At the end of a rover's suspension travel a swinging bar strikes a hard rubber sleeve, and this part holds the sleeve on the body's rear wall. The wall is 5 mm thick, with a 20 mm laser-cut pilot hole and four 6.6 mm holes on a 56 mm circle at 45°, reached from inside; measured from the wall's outer face, the bar's 20 mm wide edge sweeps past between 20.8 and 40.8 mm. The sleeve is 34 mm long, 40 mm outside and 27.4 mm in the bore; the blow is 5 kN across the axis, outdoors in dust, and four are needed a year.

A 5 kN side load on a short stub is a bending case. I turn post and flange from one bar of 6061-T6, which leaves no joint at the root.

The post is 28 mm across, 0.6 more than the sleeve's bore, so the rubber grips it. The flange is 10 mm thick, and the sleeve then lies from 10 to 44 mm, behind the whole width of the bar. The bar's middle is 20.8 mm from the flange: 5 kN x 20.8 mm = 104 Nm, and a 28 mm round sees 48 MPa.

At the wall the moment is 154 Nm. A 72 mm flange spreads it, and the most loaded M6 screw pulls with about 1.4 kN. The threads go through the flange, as the screws come from inside the body. A 19.7 mm spigot finds the laser-cut hole.

CAD program (FreeCAD, mm):

```python
"""Stop post. Carries a buffer, which takes 5 kN when the rover stands on two wheels."""

import math
import FreeCAD as App
import Part
from FreeCAD import Vector

LASER_FIT = 0.3
BUFFER_L = 34
STOP_POST_D, STOP_FLANGE_D, STOP_PCD, BACK_FLANGE_T, BACK_PILOT = 28, 72, 56, 10, 20


def polar(r, angle):
    return (r * math.cos(math.radians(angle)), r * math.sin(math.radians(angle)))


def bolt_circle(pcd, count, z, start=0):
    return [Vector(*polar(pcd / 2, start + 360 * k / count), z) for k in range(count)]


def turned(*profile, edge=0.5):
    """Revolves (diameter, z) corners, given counterclockwise, about z. Outside corners get a lead-in chamfer."""
    points = [Vector(d / 2, 0, z) for d, z in profile]
    outline = []
    for a, b, c in zip(points[-1:] + points, points, points[1:] + points[:1]):
        if b.x > 0 and (b - a).cross(c - b).y < 0:
            outline += [b + (a - b).normalize() * edge, b + (c - b).normalize() * edge]
        else:
            outline.append(b)
    face = Part.Face(Part.makePolygon(outline + outline[:1]))
    return face.revolve(Vector(0, 0, 0), Vector(0, 0, 1), 360)


def drill(shape, places, d, depth):
    return shape.cut([Part.makeCylinder(d / 2, depth, p) for p in places])


STOP_POST_HOLES = bolt_circle(STOP_PCD, 4, 0, 45)

end = BACK_FLANGE_T + BUFFER_L
part = turned((0, -4), (BACK_PILOT - LASER_FIT, -4), (BACK_PILOT - LASER_FIT, 0), (STOP_FLANGE_D, 0), (STOP_FLANGE_D, BACK_FLANGE_T),
              (STOP_POST_D, BACK_FLANGE_T), (STOP_POST_D, end), (0, end))
part = drill(part, STOP_POST_HOLES, 6, BACK_FLANGE_T)

result = part
Part.show(result)
```
